A servo motor's rotor core is stacked from this sheet, to a height of 47.5 mm. It carries ten arc magnets outside and sits on the shaft inside.

From the shaft axis: the shaft's seat is 13.94 mm across, with a keyway 3 mm wide whose floor lies at 6.1 mm. The magnets have an inner radius of 11.92 mm, span 32° each and stand 36° apart, with the first centred on the keyway. They are glued, and have to be held in their places round the rim while the glue cures.

Peak torque is 3.6 N m, in both directions, at up to 5,000 r/min. The magnets turn with the core, so its flux hardly changes. The rim must run true to the bore, since the running gap outside is only 0.4 mm. 475,000 sheets a year.

Because the flux in the core hardly alternates, 0.5 mm sheet is thin enough. I use M400-50A, 95 sheets to a rotor. A compound die cuts bore and rim in one stroke, which keeps them true to each other.

The bore is 14 mm, a slip fit with 0.03 mm of room all round for a bond. Each sheet has its own tongue, 2.94 mm wide, that enters the keyway, so no separate key is needed and all sheets line up. Should the bond fail, 3.6 N m at a radius of 6.6 mm puts 545 N on the tongues. Over 47.5 mm of stack and 0.36 mm of flat flank that is about 32 MPa.

The rim is 23.8 mm across. Ten ribs, 0.7 mm wide and 0.6 mm high, stand in the 4° gaps between the magnets, which are about 0.8 mm wide there. They space the magnets for gluing.

CAD program (CadQuery, mm):

```python
"""Rotor lamination."""

import cadquery as cq

POLES = 10
CORE_D = 23.8
CORE_BORE = 14
CORE_SHEET_T = 0.5
POLE_RIB_W, POLE_RIB_H = 0.7, 0.6
CORE_KEY_W, CORE_KEY_FLOOR = 3, 6.1

rib = (
    cq.Workplane("XY")
    .box(2 * POLE_RIB_H, POLE_RIB_W, CORE_SHEET_T, centered=(True, True, False))
    .edges("|Z")
    .fillet(0.2)
)
ribs = (
    cq.Workplane("XY")
    .polarArray(CORE_D / 2, 180 / POLES, 360, POLES)
    .eachpoint(lambda loc: rib.val().moved(loc))
)

key = (
    cq.Workplane("XY")
    .box(2, CORE_KEY_W - 0.06, CORE_SHEET_T, centered=(False, True, False))
    .edges("|Z")
    .fillet(0.25)
    .translate((CORE_KEY_FLOOR + 0.1, 0, 0))
)

sheet = (
    cq.Workplane("XY")
    .circle(CORE_D / 2)
    .circle(CORE_BORE / 2)
    .extrude(CORE_SHEET_T)
    .union(ribs)
    .union(key)
)

result = sheet
```
